A small clasp holds a paint box's lid or drawer shut, and this is the part that the finger presses. Measure across the seam and up from the wood. On one side a 1.8 mm rivet passes through a 1 mm plate's two eyes, 9.6 mm wide overall, 3.5 mm from the seam and 3.2 mm up. A post 5.4 mm high, 1 mm from the seam, stops the part's return. A spring pushes up under its tail with up to 35 N mm. On the other side a 1 mm plate carries a hook 5 mm wide and 4.7 mm high, its holding face about 5.7 mm from the seam; screw heads leave 13 mm of width there. The two sides may sit 1 mm out of line along the seam and 0.75 mm in height. The clasp holds 18 N and must open with 10 N or less. We need 40,000 a year.

The part is a rocker: press the tail and the far end lifts off the hook. It is pressed from 1 mm mild steel in a progressive die and brass plated. Two cheeks, 10 mm apart inside, straddle the eyes. Their 1.9 mm pivot holes are drilled after bending, so that they line up.

The web rests on the post, then steps down to lie on the hook's plate. A window 7 mm wide gives the hook 1 mm each side. The bar beyond it is 1.3 mm wide before a 45° lip that rides over the hook on closing. Even without the lip's help, 18 N bends it to about 112 MPa.

The tail reaches 5.8 mm from the pivot, so 35 N mm needs 6 N. At 30° the cheeks' heels meet the base plate. The bar then clears the hook by 1.35 mm, or 0.6 mm at the worst height.

The model, in CadQuery:

```python
"""Hasp. A web with two cheeks on the pivot, stepping down to a frame round the keeper's hook."""

from math import asin, atan, cos, hypot, radians, sin
import cadquery as cq

CLASP_SCREW = (2, 12, 4, 1.3)
CLASP_L = 23
CLASP_T = 1
KEEPER_HOLES = [(x, 4.5) for x in (-8.5, 8.5)]
CORNER_R = 1
BEND_R, SLIT = 0.6, 1               # inside radius of bends; relief beside a bent tab
BEND = BEND_R + CLASP_T
HOOK_W = 5
HOOK_Y = 6.1
PIVOT_Y = -3.5
PIVOT_Z = 3.2
PIVOT_HOLE = 1.9
HASP_W, HASP_H, HASP_OPEN = 12, 6.4, 30  # pressed, it clears the hook wherever the drawer lies in its side play
TAIL_L, CHEEK_R, LIP_Y = 5.8, 2.15, 7.4
LIP_L, LIP_ANGLE = 1.5, 45
TAIL_Y, STEP_Y = PIVOT_Y - TAIL_L, PIVOT_Y + CHEEK_R + SLIT
SIDE_PLAY = 1                       # beside the hook, and beside the keeper's screw heads
NOSE_W = 2 * (KEEPER_HOLES[1][0] - SIDE_PLAY) - CLASP_SCREW[2]
WEB_W, WINDOW_W, WINDOW_Z = HASP_W - 2 * BEND, HOOK_W + 2 * SIDE_PLAY, 3
HEEL = (TAIL_L * sin(radians(HASP_OPEN)) - PIVOT_Z + CLASP_T) / cos(radians(HASP_OPEN))  # pressed, the cheeks' heels meet the plate
RAKE = asin(CHEEK_R / hypot(TAIL_L, HEEL)) + atan(HEEL / TAIL_L)
CHEEK = [(TAIL_Y, PIVOT_Z + HEEL), (PIVOT_Y + CHEEK_R, PIVOT_Z - CHEEK_R * (1 + sin(RAKE)) / cos(RAKE))]  # its lower edge

# bent strip: web, step, frame and lip
lip_sin, lip_rise = sin(radians(LIP_ANGLE)), 1 - cos(radians(LIP_ANGLE))
body = (
    cq.Workplane("YZ")
    .moveTo(TAIL_Y, HASP_H)
    .lineTo(STEP_Y, HASP_H)
    .tangentArcPoint((BEND, -BEND))
    .lineTo(STEP_Y + BEND, CLASP_T + BEND)
    .tangentArcPoint((BEND_R, -BEND_R))
    .lineTo(LIP_Y, 2 * CLASP_T)
    .tangentArcPoint((BEND_R * lip_sin, BEND_R * lip_rise))
    .polarLine(LIP_L, LIP_ANGLE)
    .polarLine(CLASP_T, LIP_ANGLE - 90)
    .polarLine(LIP_L, LIP_ANGLE + 180)
    .tangentArcPoint((-BEND * lip_sin, -BEND * lip_rise))
    .lineTo(STEP_Y + BEND + BEND_R, CLASP_T)
    .tangentArcPoint((-BEND, BEND))
    .lineTo(STEP_Y + BEND_R, HASP_H - BEND)
    .tangentArcPoint((-BEND_R, BEND_R))
    .lineTo(TAIL_Y, HASP_H - CLASP_T)
    .close()
    .extrude(NOSE_W / 2, both=True)
    .faces(">Y").edges("not |X").fillet(CORNER_R)
)

# window for the hook
window = (
    cq.Workplane("XY")
    .center(0, (STEP_Y + HOOK_Y) / 2)
    .rect(WINDOW_W, HOOK_Y - STEP_Y)
    .extrude(WINDOW_Z)
    .edges("|Z").fillet(SLIT / 2)
)
body = body.cut(window)

# sides of the web, with a round relief at the step
side_cut = (
    cq.Workplane("XY")
    .moveTo(WEB_W / 2, TAIL_Y)
    .lineTo(WEB_W / 2, STEP_Y - SLIT)
    .threePointArc((WEB_W / 2 - SLIT / 2, STEP_Y - SLIT / 2), (WEB_W / 2, STEP_Y))
    .lineTo(HASP_W / 2, STEP_Y)
    .lineTo(HASP_W / 2, TAIL_Y)
    .close()
    .extrude(HASP_H)
)
body = body.cut(side_cut).cut(side_cut.mirror("YZ"))

# cheeks, bent down from the web
side = (
    cq.Workplane("YZ")
    .polyline(CHEEK + [(y, HASP_H + CLASP_T) for y, _ in CHEEK[::-1]])
    .close()
    .moveTo(PIVOT_Y, PIVOT_Z)
    .circle(PIVOT_HOLE / 2)
    .extrude(HASP_W)
    .edges("|X").edges("<Z").fillet(CHEEK_R)
)
cheek = (
    cq.Workplane("XZ")
    .moveTo(HASP_W / 2, 0)
    .lineTo(HASP_W / 2, HASP_H - BEND)
    .tangentArcPoint((-BEND, BEND))
    .lineTo(WEB_W / 2, HASP_H - CLASP_T)
    .threePointArc(
        (WEB_W / 2 + BEND_R * sin(radians(45)), HASP_H - BEND + BEND_R * cos(radians(45))),
        (HASP_W / 2 - CLASP_T, HASP_H - BEND),
    )
    .lineTo(HASP_W / 2 - CLASP_T, 0)
    .close()
    .extrude(CLASP_L)
    .intersect(side)
)

result = body.union(cheek).union(cheek.mirror("YZ"))
```
